We need a facing for the right side of a record player's top, 6,000 a year. It carries the marks for the speed knob and frames knob and tonearm. The black top is 420 x 340 mm; all positions are from its centre, x to the right, y to the rear.

- Platter: 300 mm across at (-46, 0), its underside 4 mm above the top. The facing should not run under it.
- Tonearm base: 90 mm across, standing on the facing at (141, 84). Three M3 screws pass up at 31 mm radius, at 90, 210 and 330 degrees. Moving parts hang below it within three circles: 38 mm at its centre, 24 mm at (25.5, 3) and 30 mm at (0, -26) from there.
- Knob: at (177, -81.5), in a bezel with a 26.4 mm spigot and a 34 mm flange. It points to 214, 184 and 154 degrees.

Dry rooms; it is touched daily.

The facing is only squeezed flat between the tonearm base and the top by the three screws, so 1 mm aluminium sheet (5052), stuck down flat, is enough. At 6,000 a year it is blanked in one die, and anodising stands up to fingers.

The inner edge follows the platter without going under it. In front it is straight at x = 118. From y = 0 it sweeps back on a 92 mm radius to x = 88, where its rounded corner lies 150.5 mm from the platter's centre, just outside the 150 mm rim. The outer edges leave 12 mm of black at the right and 10 mm at front and rear. Corners are rounded to 2.5 mm.

One opening joins the three circles under the arm, and the 90 mm base hides it. The screw holes are 3.4 mm. The 27 mm knob hole leaves the bezel 0.3 mm all round to be centred, and its flange covers the gap. Three spotted dots, 1.2 mm across and 21 mm from the knob's centre, mark the speeds.

The part in CadQuery (millimetres):

```python
"""Trim plate."""

from math import atan2, cos, degrees, hypot, radians, sin, sqrt
import cadquery as cq


def polar(r, angle, centre=(0, 0)):
    return centre[0] + r * cos(radians(angle)), centre[1] + r * sin(radians(angle))


TRIM_T, TRIM_RIGHT, TRIM_FRONT, TRIM_REAR, TRIM_END, TRIM_SWEEP, TRIM_CORNER = 1, 198, 118, 88, 160, 92, 2.5
KNOB, KNOB_ANGLE, KNOB_STEP = (177, -81.5), 34, 30
SPEED_DOTS = [polar(21, 180 + KNOB_ANGLE - i * KNOB_STEP, KNOB) for i in range(3)]
DOT_D, DOT_DEPTH = 1.2, 0.35
BEZEL_HOLE = 27
PIVOT = (141, 84)
BASE_SCREWS = [polar(31, a) for a in (90, 210, 330)]
DIAL = (25.5, 3)
RECESS = [((0, 0), 38), (DIAL, 24), ((0, -26), 30)]  # room under the base


def shifted(points, by):
    return [(x + by[0], y + by[1]) for x, y in points]


def on_two_circles(edge):
    c = edge.Center()
    return sum(abs(hypot(c.x - PIVOT[0] - x, c.y - PIVOT[1] - y) - d / 2) < 0.01 for (x, y), d in RECESS) == 2


def recess():
    room = cq.Workplane("XY")
    for centre, d in RECESS:
        room = room.union(cq.Workplane("XY").pushPoints(shifted([centre], PIVOT)).circle(d / 2).extrude(TRIM_T))
    return room.edges("|Z").filter(on_two_circles).fillet(2)


step = TRIM_FRONT - TRIM_REAR
rise = sqrt(step * (2 * TRIM_SWEEP - step))
sweep_centre = (TRIM_FRONT - TRIM_SWEEP, 0)
sweep_angle = degrees(atan2(rise, TRIM_REAR - sweep_centre[0]))

plate = (
    cq.Workplane("XY")
    .moveTo(TRIM_FRONT, 0)
    .lineTo(TRIM_FRONT, -TRIM_END)
    .lineTo(TRIM_RIGHT, -TRIM_END)
    .lineTo(TRIM_RIGHT, TRIM_END)
    .lineTo(TRIM_REAR, TRIM_END)
    .lineTo(TRIM_REAR, rise)
    .threePointArc(polar(TRIM_SWEEP, sweep_angle / 2, sweep_centre), (TRIM_FRONT, 0))
    .close()
    .extrude(TRIM_T)
    .edges("|Z")
    .filter(lambda e: abs(e.Center().y) > 1)
    .fillet(TRIM_CORNER)
    .cut(recess())
)
plate = plate.faces(">Z").workplane(origin=(0, 0, 0)).pushPoints([KNOB]).hole(BEZEL_HOLE)
plate = plate.faces(">Z").workplane(origin=(0, 0, 0)).pushPoints(shifted(BASE_SCREWS, PIVOT)).hole(3.4)

for x, y in SPEED_DOTS:
    dimple = cq.Solid.makeCone(0, DOT_D / 2, DOT_DEPTH, pnt=cq.Vector(x, y, TRIM_T - DOT_DEPTH))
    plate = plate.cut(cq.Workplane(obj=dimple))

result = plate
```
